- Closes the floor hatch of a drone's body, and is the bottom of the frame's box. One per aircraft, 200 a year.
- Datum: body centre, nose to -y. Hatch: 124 x 188 mm, centred at y = -12.
- Frame feet above, M3: x ±79.7 at y ±60, ±117, ±153; x ±25 at y ±121.1. Each reaches the plate through a 10 mm hole in the body's floor.
- Four leg clamps below, 12 mm wide and 44 mm long, centred at (±79.7, ±135), on the M3 screws at y ±117 and ±153.
- Circuit board standoffs, M3: (±47, ±42).
- Payload standoffs, M3: (±56.6, -62), (0, -5.4), (0, -118.6).
- Payload socket, M12: (-10, -96).
- Loads: 5 kg payload; 320 N up at each leg in a landing, sometimes on one leg only.
- Rain and grit from below.

A landing on one leg twists the frame, so this plate has to work as a shear panel and not just as a cover. I cut it from 1.5 mm 7075 sheet by laser and anodise it.

It overlaps the hatch by at least 8 mm all round. Four tongues, 12 mm wide like the leg clamps, run out to y = ±160, so each clamp bears on metal over its full width. Between them the plate stops just past the cross feet.

Behind the hatch there is nothing to cover but the floor's holes round the feet. Three windows there save weight and leave slanting bars between the cross feet and the sides, which carry the shear. The front stays whole, because payload screws and socket are there.

The plate ends 7 mm past the feet at y = ±121.1 and ±153, so the edge past the cross feet is at y = ±128.1. That laps the ends of their 10 mm floor holes by 2 mm. At 5 mm it would end just at the rim of these eight holes, with no lap to keep rain and grit out.

The M3 holes are 3.2 mm, closer than usual, so the joints can't shift much when the load reverses.

CAD program (CadQuery, mm):

```python
"""Belly plate. Closes the hatch, and is the bottom of the box. It carries the distribution board inside and the payload outside. The edges of its outline and windows are broken on both faces after cutting; the model leaves them sharp. z = 0 is its underside."""

import math
import cadquery as cq

ARM_ANGLES = [60 * k for k in range(6)]
PLATE_T = 1.5
PAYLOAD = (12, (15, 18), 11, (14, 2.5))
BRACKET_SCREW = 17
CORNER_BRACKETS, LEG_Y, SADDLE_SCREW = (130, 162), 135, 18
ARM = math.radians(ARM_ANGLES[1])
KEEL_X = CORNER_BRACKETS[0] * math.cos(ARM) + BRACKET_SCREW * math.sin(ARM)
BEAM_Y = CORNER_BRACKETS[0] * math.sin(ARM) + BRACKET_SCREW * math.cos(ARM)
CLOSE_HOLE = 3.2
KEEL_FEET = (60, LEG_Y - SADDLE_SCREW, LEG_Y + SADDLE_SCREW)
BEAM_FOOT = 25
HATCH = (124, 188)
HATCH_Y = -12
HATCH_LAP = 8
BOARD_HOLES = [(x, y) for x in (-47, 47) for y in (-42, 42)]
SADDLE_T = 12
SADDLES = [(x, y) for y in (-LEG_Y, LEG_Y) for x in (-KEEL_X, KEEL_X)]
GEAR_HOLES = [(x, y + e) for x, y in SADDLES for e in (-SADDLE_SCREW, SADDLE_SCREW)]
FOOT_HOLES = [(a * x, b * y) for x, y in ((KEEL_X, KEEL_FEET[0]), (BEAM_FOOT, BEAM_Y)) for a in (-1, 1) for b in (-1, 1)]
GIMBAL_Y = -62
MOUNT_SQUARE = 80
MOUNT_HOLES = [(MOUNT_SQUARE / math.sqrt(2) * a, MOUNT_SQUARE / math.sqrt(2) * b) for a, b in ((1, 0), (0, 1), (-1, 0), (0, -1))]
FEED_X = -10
FEED_Y = -96


def outline(points, radius):
    """A polygon with rounded corners."""
    return cq.Sketch().polygon([*points, points[0]]).vertices().fillet(radius)


def mirrored(points):
    """The points of an outline, with x turned round."""
    return [(-x, y) for x, y in points[::-1]]


# front and far lie 7 past the feet, to lap the 10 mm floor holes round them by 2
half, rear, front = HATCH[0] / 2 + HATCH_LAP, HATCH_Y + HATCH[1] / 2 + HATCH_LAP, BEAM_Y + 7
inner, outer, far = KEEL_X - SADDLE_T / 2, KEEL_X + SADDLE_T / 2, KEEL_FEET[2] + 7
side = [(inner, -front), (inner, -far), (outer, -far), (outer, -KEEL_FEET[0] + 8), (half, -KEEL_FEET[0] + 34), (half, KEEL_FEET[0] - 34), (outer, KEEL_FEET[0] - 8), (outer, far), (inner, far), (inner, front)]
bay = [(BEAM_FOOT + 14, BEAM_Y - 3), (inner - 2, BEAM_Y - 3), (inner - 2, rear - 4)]
middle = [(BEAM_FOOT - 6, BEAM_Y - 3), (6 - BEAM_FOOT, BEAM_Y - 3), (-half + 16, rear), (half - 16, rear)]

plate = cq.Workplane("XY").placeSketch(outline(side + mirrored(side), 4)).extrude(PLATE_T)
for corners in (bay, mirrored(bay), middle):
    plate = plate.cut(cq.Workplane("XY").placeSketch(outline(corners, 4)).extrude(PLATE_T))

holes = (
    cq.Workplane("XY")
    .pushPoints([*BOARD_HOLES, *GEAR_HOLES, *FOOT_HOLES, *((x, y + GIMBAL_Y) for x, y in MOUNT_HOLES)])
    .circle(CLOSE_HOLE / 2)
    .extrude(PLATE_T)
)
feed = cq.Workplane("XY").center(FEED_X, FEED_Y).circle(PAYLOAD[0] / 2 + 0.1).extrude(PLATE_T)

result = plate.cut(holes).cut(feed)
```
